Each wheel unit of a studio camera crane steers by hand about a vertical pin. The pin is fixed for good in the wheel fork and turns in the dolly.

Heights are from the fork's top face:
- Fork plate: 9.5 mm thick, below the datum, with a 30.4 mm hole. At least 15 mm is free beneath it.
- Two flanged bronze bushes, bore 30 mm, flanges 44 mm across: the lower spans 4 to 32 mm, the upper 70 to 98 mm.
- The crane rests on the fork through the lower bush's flange.
- A 44 mm washer and an M10 screw on the pin's top keep the wheel unit from dropping out; leave about 0.3 mm of end play.
- Loads: 4.6 kN down; 1.5 kN sideways at the floor, 275 mm below the datum.
- Dry indoor use; 36 a year.

The sideways load sets the stress. At the middle of the lower bush it bends the pin with 1.5 kN × 293 mm = 440 N m, which is 166 MPa in a 30 mm section. S355 carries that with a factor of about two and welds well to the fork.

The pin is turned in two chuckings. Its lower end passes through the fork plate and stands 6 mm out below, which leaves room for a weld. A collar 48 mm across and 4 mm high fills the gap between fork and bush and takes the crane's weight: 4.6 kN on the 44 × 30 mm bush flange is about 6 MPa.

Above the collar the pin measures 29.94 mm, a running fit in the bushes. It ends 98.3 mm above the fork, so the washer clamps on the pin and clears the upper bush by 0.3 mm. The end has an M10 thread 20 mm deep.

The model, in OpenSCAD:

```openscad
// King pin.

$fn = 96;

T10 = 9.53;
PITCH = 1.5;  // M10
CORE = 8.5;
WHEEL_FORK_TOP = 275;
KING_D = 30;
SLEEVE_Z = 282;
SLEEVE_H = 88;
KING_L = SLEEVE_Z + SLEEVE_H + 3.3 - WHEEL_FORK_TOP;  // 0.3 of end play over the upper bush

edge = 0.5;
eps = 0.01;

// A round piece from z = 0 up, chamfered at the bottom and the top.
module round_piece(d, h, bottom = edge, top = edge) {
    rotate_extrude()
        polygon([
            [0, 0], [d / 2 - bottom, 0],
            if (bottom > 0) [d / 2, bottom],
            [d / 2, h - top],
            if (top > 0) [d / 2 - top, h],
            [0, h]
        ]);
}

module bore(d, depth) {
    translate([0, 0, -depth])
        cylinder(d = d, h = depth + eps);
}

// A drilled hole that ends in the drill's point.
module blind(d, depth) {
    point = d / 2 / tan(59);
    rotate_extrude()
        polygon([[0, -depth - point], [d / 2, -depth], [d / 2, eps], [0, eps]]);
}

// A blind thread, with three pitches of core hole under it.
module tap(m, depth) {
    blind(CORE, depth + 3 * PITCH);
    bore(m, depth);
}

difference() {
    union() {
        translate([0, 0, -T10 - 6])
            round_piece(KING_D, T10 + 6 + 1, top = 0);
        round_piece(48, 4);
        translate([0, 0, 2])
            round_piece(KING_D - 0.06, KING_L - 2, bottom = 0);
    }
    translate([0, 0, KING_L])
        tap(10, 20);
}
```
